An XY stage hangs in the low space between a base plate and a frame. This is its lowest, fixed plate. Datum: the middle of the frame's window, x to the right, y to the back; heights from the base plate.

- Four 10 mm posts with M4 threads hold it from above, at x ±66, y -17 and 77.
- Two guide rails, 7 mm wide and 53 mm long, lie along y at x ±24 with their middles at y = 2. Each has four M2 screws at 15 mm pitch. Their seat is 7 mm up.
- A micrometer at x = 0 pushes backward with up to 22 N on a 5 mm steel pin at y = -34, 17 mm up.
- A return spring hooks on a 3 mm pin at (0, 70).
- A moving bracket shares this plate's level. At the ends of travel it comes as near as x = 6 between y = -27 and -41, further left in front of that, and to y = -27 right of x = 6.
- The plate must not touch the base plate.

We need 40 a year.

With the guides' seat only 7 mm above the base plate, a 5 mm plate leaves 2 mm of air. Screws from below are countersunk to keep that gap.

I mill it from 6061. The upper face is machined flat because both guides take their alignment from it; eight M2 threads hold them.

The main area is 146 mm wide, which the posts at ±66 mm need, and runs from y = -25 to 84. Only a nose 20 mm wide goes on to y = -40, to carry the micrometer's pin. The nose ends at x = 5, and so clears the moving bracket by 1 mm; the front edge clears it by 2 mm.

The micrometer pushes 12.5 mm above the middle of the plate's thickness: 22 N x 12.5 = 275 N mm. Beside the pin's hole 15 mm of width remain, 15 x 5² / 6 = 62 mm³, so the nose sees 4.4 MPa. Both pins are pressed into chamfered holes.

CAD program (CadQuery, mm):

```python
"""Stage floor. z = 0 is its underside, 2 mm above the base plate."""

import cadquery as cq

CLEARANCE = {2: 2.4, 3: 3.4, 4: 4.5, 5: 5.5, 6: 6.6}
COUNTERSINK = 2.24  # times the thread, ISO 10642
LEAD_IN = 0.3
PRESS = 0.02
GUIDE_PITCH = 15
GUIDE_HOLES = [k * GUIDE_PITCH for k in (-1.5, 1.5, -0.5, 0.5)]
Y_GUIDE_X = 24
Y_GUIDE_Y = 2
FLOOR_W, FLOOR_FRONT, FLOOR_BACK, FLOOR_T, FLOOR_R, FLOOR_NOSE_X, FLOOR_NOSE_Y = 146, -25, 84, 5, 7, (-15, 5), -40
INSIDE_R = 4.5
HANGER_SPOTS = [(x, y) for x in (-66, 66) for y in (-17, 77)]  # from the window's middle
Y_ANVIL_D = 5
Y_ANVIL_Y = -34
PEG_D = 3
PEG_SPAN = 78
Y_PEG = -8
Y_RAIL_SPOTS = [(s * Y_GUIDE_X, Y_GUIDE_Y + y) for y in GUIDE_HOLES for s in (-1, 1)]

nose_left, nose_right = FLOOR_NOSE_X

floor = (
    cq.Workplane("XY")
    .polyline([
        (-FLOOR_W / 2, FLOOR_BACK),
        (-FLOOR_W / 2, FLOOR_FRONT),
        (nose_left, FLOOR_FRONT),
        (nose_left, FLOOR_NOSE_Y),
        (nose_right, FLOOR_NOSE_Y),
        (nose_right, FLOOR_FRONT),
        (FLOOR_W / 2, FLOOR_FRONT),
        (FLOOR_W / 2, FLOOR_BACK),
    ])
    .close()
    .extrude(FLOOR_T)
)
floor = floor.edges("|Z and >Y").fillet(FLOOR_R)

# inside corners, where the nose meets the front
floor = (
    floor.edges("|Z")
    .edges(cq.selectors.BoxSelector(
        (nose_left - 1, FLOOR_FRONT - 1, 0),
        (nose_right + 1, FLOOR_FRONT + 1, FLOOR_T),
    ))
    .fillet(INSIDE_R)
)

# hanger screws, countersunk from below; y runs backwards on the underside
floor = (
    floor.faces("<Z").workplane(origin=(0, 0, 0))
    .pushPoints([(x, -y) for x, y in HANGER_SPOTS])
    .cskHole(CLEARANCE[4], COUNTERSINK * 4, 90)
)

# rail screws
floor = (
    floor.faces(">Z").workplane(origin=(0, 0, 0))
    .pushPoints(Y_RAIL_SPOTS)
    .hole(2)
)

# press fits for the peg and the anvil, with a chamfer at the mouth
for d, y in ((PEG_D - PRESS, Y_PEG + PEG_SPAN), (Y_ANVIL_D - PRESS, Y_ANVIL_Y)):
    floor = (
        floor.faces(">Z").workplane(origin=(0, 0, 0))
        .pushPoints([(0, y)])
        .cskHole(d, d + 2 * LEAD_IN, 90)
    )

result = floor
```
